A camera robot stands on a welded pedestal, 610 mm square, and this part is the upright at each of its corners. It stands on a 50 mm wide bottom rail and carries a 10 mm pad, whose underside is 577 mm above that rail. Two 50 mm top rails butt against its inner sides, centred at 552 mm, and their ends leave 50 mm to the pedestal's outer faces. Sheet panels lie on the two outer sides. One is held by M5 screws at 22, 272 and 552 mm above the rail, the other at 272 and 552 mm, all on the upright's centre line. As the rig is about to tip, one upright carries 2.6 kN down; the arm's peak swing adds 630 N sideways at the top. We need 400 a year for indoor studios.

Stiffness matters more than strength here, because any sway shows at the camera. I take square steel tube, 50 × 5 mm, in S235: it matches the rails, welds to them flush and needs only a square cut at 577 mm. With both ends held, 630 N moves the top by 630 × 577³ / (12 × 210,000 × 307,500) = 0.16 mm. The down load gives only 2,600/900 = 3 MPa.

The panel screws go straight into the wall. Five millimetres is one diameter of M5 thread, so no nuts or inserts are needed inside a closed tube. Both outer sides get all three threads, although one panel uses only two. That makes the upright the same at every corner, and one drilling jig serves all of them.

CAD program (FreeCAD, mm):

```python
"""Post. Z is the height above the floor; the top of the bottom rail, from which the brief measures, lies at 158."""

import FreeCAD as App
import Part
from FreeCAD import Vector

PEDESTAL_TOP = 770
X = Vector(1, 0, 0)
Y = Vector(0, 1, 0)
Z = Vector(0, 0, 1)

TUBE = 50
TUBE_WALL = 5
FRAME_BOTTOM = 108
TOP_PLATE, PLATE = 25, 10
RAIL_TOP = FRAME_BOTTOM + TUBE
FRAME_TOP = PEDESTAL_TOP - TOP_PLATE - PLATE
PANEL_SCREW_Z = (180, 430, FRAME_TOP - TUBE / 2)
POST_THREADS = [Part.makeCylinder(5 / 2, TUBE / 2, Vector(x, y, z), direction)
                for x, y, direction in ((0, -TUBE / 2, Y), (TUBE / 2, 0, -X))
                for z in PANEL_SCREW_Z]


def square_tube(size, wall, start, end):
    length = end - start
    outside = Part.makeBox(size, size, length, Vector(-size / 2, -size / 2, start))
    corners = [e for e in outside.Edges if abs(e.BoundBox.ZLength - length) < 0.01]
    outside = outside.makeFillet(wall, corners)
    bore = size - 2 * wall
    inside = Part.makeBox(bore, bore, length + 2, Vector(-bore / 2, -bore / 2, start - 1))
    return outside.cut(inside)


post = square_tube(TUBE, TUBE_WALL, RAIL_TOP, FRAME_TOP)
for hole in POST_THREADS:
    post = post.cut(hole)

result = post
Part.show(result)
```
